This piece joins a ball nut, two guide blocks and a table into one carriage. Sizes are from the screw axis.

- Guide blocks: 40 wide, 46.1 long, 56 apart along the travel, tops 11.5 below the axis. Each has four M3 threads, 3.6 deep, on 28 × 15. They must sit square to the nut's flange.
- Nut: body 22 × 27; flange 42 across, 8 thick, flats 15 above and below the axis; four M4 screws on a 32 circle at 0, 45, 135 and 180°. It needs 0.25 of sideways adjustment.
- Table legs: inner faces 32 apart, ends resting 14 above the axis; three M4 screws a side, 20 above it, at 0 and ±28.
- Grease manifold: one M3 screw from below, 16 left, midway between the blocks.
- Room: walls 23 to each side, cover 26.8 above, 310 between buffers for 200 of stroke.

Peak thrust is 800 N, with 540 N up or down on each block. We need 1,000 a year.

The nut's flange hangs 15 mm below the axis, but the guide blocks reach up to 11.5 mm below it. The flange must therefore sit beyond the blocks, which end 51.05 mm from the middle. A length of 104 mm puts its face at 52.

I mill it from 6061-T6 billet, since the bore, flange face and block seat must be true to each other. A rib down the left side hangs 3 mm below the seat. Both blocks are pressed against it, which squares the flange face to the rail.

The bore is 22.5 mm, so the nut can be set in line. It would leave only 0.25 mm of metal above the seat, so a groove 12 wide and 3 deep opens it there.

The upper tongue is 31.94 mm wide for the table's legs, which rest on shoulders beside it. The M3 guide screws go down 6.5 mm counterbores to a seat 22 mm above the blocks. The outer leg screws fall midway between those counterbores.

The part in FreeCAD (millimetres):

```python
"""Nut housing. The datum faces of both guide blocks lie against the shoulder under its left side, which squares the flange face to the rail.
The origin lies 32 below the screw axis, midway along the housing; Z points up, and Y to the tail, where the nut's flange sits."""

import math
import FreeCAD as App
import Part
from FreeCAD import Vector

AXIS_Z = 32
EDGE = 0.5
PITCH = {2: 0.4, 3: 0.5, 4: 0.7, 5: 0.8, 6: 1}
CLEAR = {2: 2.4, 3: 3.4, 4: 4.5}
TAP_MOUTH, TAP_RUNOUT, DRILL_POINT = 0.2, 3, 140  # chamfer, pitches drilled past the thread, degrees
M3_TAP = 6
RAIL_Z = 6.5
GUIDE_W = 40
GUIDE_H = 14
GUIDE_DX = 28
GUIDE_DY = 15
GUIDE_PITCH = 56
GUIDE_HOLES = [(i * GUIDE_DX / 2, j * GUIDE_DY / 2) for i in (-1, 1) for j in (-1, 1)]
GUIDE_YS = [j * GUIDE_PITCH / 2 for j in (-1, 1)]
GUIDE_SCREWS = [(x, middle + y) for middle in GUIDE_YS for x, y in GUIDE_HOLES]
NUT_PCD = 32
SLIDER_L, SLIDER_TOP, SHOULDER_Z, TONGUE_PLAY, SLIDER_BORE, DATUM_W, DATUM_H = 104, 57.5, 46, 0.06, 22.5, 2, 3
SLIDER_Z = RAIL_Z + GUIDE_H
GUIDE_SINK_D, GUIDE_SEAT_Z, UNDERCUT_W, UNDERCUT_H, NUT_TAP = 6.5, 42.5, 12, 3, 9.5
NUT_HOLES = [(NUT_PCD / 2 * math.cos(math.radians(a)), AXIS_Z + NUT_PCD / 2 * math.sin(math.radians(a))) for a in (0, 45, 135, 180)]
LEG_SCREWS, LEG_SCREW_Z, LEG_TAP = (-28, 0, 28), 52, 9.5
MANIFOLD_SCREW_X = -16
LEG_IN = 16


def aft(x, y, z):
    """A place whose z points to the tail and whose y points up."""
    return App.Placement(Vector(x, y, z), App.Rotation(Vector(-1, 0, 0), Vector(0, 0, 1), Vector(0, 1, 0), "ZXY"))


def flank(x, y, z):
    """A place whose z points sideways, away from the middle, and whose y points up."""
    side = math.copysign(1, x)
    return App.Placement(Vector(x, y, z), App.Rotation(Vector(0, side, 0), Vector(0, 0, 1), Vector(side, 0, 0), "ZXY"))


def below(x, y, z):
    return App.Placement(Vector(x, y, z), App.Rotation(Vector(1, 0, 0), 180))


def both_sides(half):
    """A symmetric outline from the corners of its right half."""
    return half + [(-x, z) for x, z in reversed(half)]


def outline(points):
    """A face through points."""
    return Part.Face(Part.makePolygon(points + points[:1]))


def stepped_hole(place, *steps):
    """A cutter for a hole through (diameter, depth) steps, down from a place."""
    corners = [(0, 0), (0, steps[-1][1]), *[(d / 2, depth) for d, depth in reversed(steps) if d]]
    profile = outline([Vector(0, -r, -depth) for r, depth in corners])
    cutter = profile.revolve(Vector(0, 0, 0), Vector(0, 0, 1), 360)
    return cutter.transformed(place.toMatrix())


def mouth(d, depth=0, edge=EDGE):
    return (d + 2 * edge, depth), (d, depth + edge)


def point(d):
    """Length of a drill's point."""
    return d / 2 / math.tan(math.radians(DRILL_POINT / 2))


def tapped_hole(place, size, depth):
    core, drilled = size - PITCH[size], depth + TAP_RUNOUT * PITCH[size]
    return stepped_hole(place, *mouth(size, edge=TAP_MOUTH), (size, depth), (core, depth), (core, drilled), (0, drilled + point(core)))


tongue = LEG_IN - TONGUE_PLAY / 2
section = both_sides([
    (UNDERCUT_W / 2, SLIDER_Z + UNDERCUT_H), (UNDERCUT_W / 2, SLIDER_Z), (GUIDE_W / 2, SLIDER_Z), (GUIDE_W / 2, SHOULDER_Z),
    (tongue, SHOULDER_Z), (tongue, SLIDER_TOP - EDGE), (tongue - EDGE, SLIDER_TOP)])
housing = outline([Vector(x, -SLIDER_L / 2, z) for x, z in section]).extrude(Vector(0, SLIDER_L, 0))
datum = Part.makeBox(DATUM_W, SLIDER_L, SHOULDER_Z - SLIDER_Z + DATUM_H,
                     Vector(-GUIDE_W / 2 - DATUM_W, -SLIDER_L / 2, SLIDER_Z - DATUM_H))
housing = housing.fuse(datum).removeSplitter()

# bore in which the SFU1204 nut can be set in line
holes = [stepped_hole(aft(0, SLIDER_L / 2, AXIS_Z), *mouth(SLIDER_BORE), (SLIDER_BORE, SLIDER_L))]
holes += [tapped_hole(aft(x, SLIDER_L / 2, z), 4, NUT_TAP) for x, z in NUT_HOLES]
for x, y in GUIDE_SCREWS:
    sink = SLIDER_TOP - GUIDE_SEAT_Z
    holes.append(stepped_hole(App.Placement(Vector(x, y, SLIDER_TOP), App.Rotation()),
                              (GUIDE_SINK_D, 0), (GUIDE_SINK_D, sink), (CLEAR[3], sink), (CLEAR[3], SLIDER_TOP - SLIDER_Z)))
holes += [tapped_hole(flank(i * tongue, y, LEG_SCREW_Z), 4, LEG_TAP) for i in (-1, 1) for y in LEG_SCREWS]
holes.append(tapped_hole(below(MANIFOLD_SCREW_X, 0, SLIDER_Z), 3, M3_TAP))
for hole in holes:
    housing = housing.cut(hole)

result = housing
Part.show(result)
```
